A 1 kW servo motor needs a shaft that carries its rotor, drives the customer's machine and turns the encoder. Positions are from the mounting face, plus towards the machine.

| Neighbour | Interface |
|---|---|
| Machine | 24 h6, plain, usable from +5 to +55 |
| Front bearing | 30 x 72 x 19, from −1 to −20; held both ways, with a circlip DIN 471 30 x 1.5 in front |
| Rotor core | bore 34.00, from −23.5 to −61.5, pushed on from the rear |
| Rear bearing | 25 x 52 x 15, from −67.5 to −82.5 |
| Encoder coupling hub | bore 8, from −83; M3 set screw at −86; coupling dogs enter from behind as far as −88.8 |

Loads are 980 N radial at the tip, 490 N axial either way and 14.3 N m, at up to 3000 rpm. The bearings and core must run true to each other. 20,000 a year.

Every fit is round and on one axis, so the shaft is turned from C45 bar with a centre hole in each end. The seats are then ground between those centres and run true to each other.

Bending is greatest for its size at the end of the 24 mm diameter: 980 N × 50 mm gives 36 MPa, low for C45. A short cone there leads up to the bearing seat.

One 37 mm collar stops the front bearing on one side and the core on the other. The core seat is 34.05 mm, for a shrink fit. Ahead of the 30 mm bearing seat the neck is 29.8 mm, so the ring slides freely until it reaches its seat. Grooves 2 mm wide and about 0.25 mm deep let the grinding wheel run out at the shoulders.

The rear stub has a flat for the set screw, which fixes the hub's angle. It ends at −88.2, leaving 0.6 mm to the dogs.

CAD program (CadQuery, mm):

```python
"""Shaft."""

import math
import cadquery as cq

SHAFT_TIP = 55
ROOT_R = 0.4
SHEET, SHEETS = 0.5, 70
STACK = SHEET * SHEETS
STACK_FRONT = -25
CORE_BORE = 34
CORE_SHRINK = 0.05
CORE_RIM = 1.5
CORE_HALF = STACK / 2 + CORE_RIM  # the rotor core is two like halves, back to back, with a row of magnets on each
CORE_MIDDLE = STACK_FRONT - STACK / 2
CORE_FRONT, CORE_REAR = CORE_MIDDLE + CORE_HALF, CORE_MIDDLE - CORE_HALF
SHAFT_D = 23.99
SHAFT_USABLE = 50
FRONT_BEARING = (30, 72, 19)  # 6306, 26.7 kN
REAR_BEARING = (25, 52, 15)  # 6205, 14 kN
SEAT_OVER = 0.01
FRONT_BEARING_AT = -1  # front faces
REAR_BEARING_AT = -67.5
FRONT_BEARING_REAR = FRONT_BEARING_AT - FRONT_BEARING[2]
NECK_D, COLLAR_D, SHOULDER_D = 29.8, 37, 31
CLIP_GROOVE_D, CLIP_GROOVE, CLIP = 28.6, 1.6, 1.5  # DIN 471 30 x 1.5
RELIEF_WIDE, RELIEF_DEEP = 2, 0.25
CENTRE_HOLE = 4
STUB_D, STUB_FLAT, STUB_END = 8, 3.5, -88.2
HUB_AT = -83
SHAFT_FRONT = [(SHAFT_D / 2 - 0.8, SHAFT_TIP), (SHAFT_D / 2, SHAFT_TIP - 0.8), (SHAFT_D / 2, SHAFT_TIP - SHAFT_USABLE),
               (NECK_D / 2 - 0.6, 3.6), (NECK_D / 2, 3), (NECK_D / 2, FRONT_BEARING_AT + CLIP),
               ((FRONT_BEARING[0] + SEAT_OVER) / 2, FRONT_BEARING_AT + 0.1), ((FRONT_BEARING[0] + SEAT_OVER) / 2, FRONT_BEARING_REAR),
               (COLLAR_D / 2 - 0.3, FRONT_BEARING_REAR), (COLLAR_D / 2, FRONT_BEARING_REAR - 0.3)]
SHAFT_REAR = [(STUB_D / 2 - 0.51, STUB_END), (STUB_D / 2 - 0.01, STUB_END + 0.5), (STUB_D / 2 - 0.01, HUB_AT),
              ((REAR_BEARING[0] + SEAT_OVER) / 2 - 0.6, HUB_AT), ((REAR_BEARING[0] + SEAT_OVER) / 2, HUB_AT + 1),
              ((REAR_BEARING[0] + SEAT_OVER) / 2, REAR_BEARING_AT), (SHOULDER_D / 2, REAR_BEARING_AT), (SHOULDER_D / 2, CORE_REAR - 1),
              ((CORE_BORE + CORE_SHRINK) / 2 - 0.5, CORE_REAR - 1), ((CORE_BORE + CORE_SHRINK) / 2, CORE_REAR),
              ((CORE_BORE + CORE_SHRINK) / 2, CORE_FRONT), (COLLAR_D / 2, CORE_FRONT)]
SHAFT_ROOTS = [(STUB_D / 2 - 0.01, HUB_AT), (SHOULDER_D / 2, CORE_REAR - 1)]  # inner corners rounded with ROOT_R
SHAFT_GROOVES = [(CLIP_GROOVE_D, FRONT_BEARING_AT, CLIP_GROOVE),  # floor, rear flank, width
                 (FRONT_BEARING[0] - 2 * RELIEF_DEEP, FRONT_BEARING_REAR, RELIEF_WIDE),
                 (REAR_BEARING[0] - 2 * RELIEF_DEEP, REAR_BEARING_AT - RELIEF_WIDE, RELIEF_WIDE),
                 (CORE_BORE - 2 * RELIEF_DEEP, CORE_FRONT - RELIEF_WIDE, RELIEF_WIDE)]


shaft = (
    cq.Workplane("XZ")
    .polyline([(0, SHAFT_TIP - CENTRE_HOLE / 2 * math.sqrt(3)), (CENTRE_HOLE / 2, SHAFT_TIP), *SHAFT_FRONT, *SHAFT_REAR[::-1],
               (CENTRE_HOLE / 4, STUB_END), (0, STUB_END + CENTRE_HOLE / 4 * math.sqrt(3))])
    .close()
    .revolve(360, (0, 0, 0), (0, 1, 0))
)
for r, z in SHAFT_ROOTS:
    around = cq.selectors.BoxSelector((-r - 0.1, -r - 0.1, z - 0.1), (r + 0.1, r + 0.1, z + 0.1), boundingbox=True)
    shaft = shaft.edges(around).fillet(ROOT_R)
for d, z, wide in SHAFT_GROOVES:
    shaft = shaft.cut(cq.Workplane("XY", origin=(0, 0, z)).circle(d / 2 + 1.5).circle(d / 2).extrude(wide))
shaft = shaft.cut(
    cq.Workplane("XY", origin=(0, STUB_FLAT, HUB_AT - 1 - 6)).box(STUB_D, 2, 6, centered=(True, False, False))
)

result = shaft
```
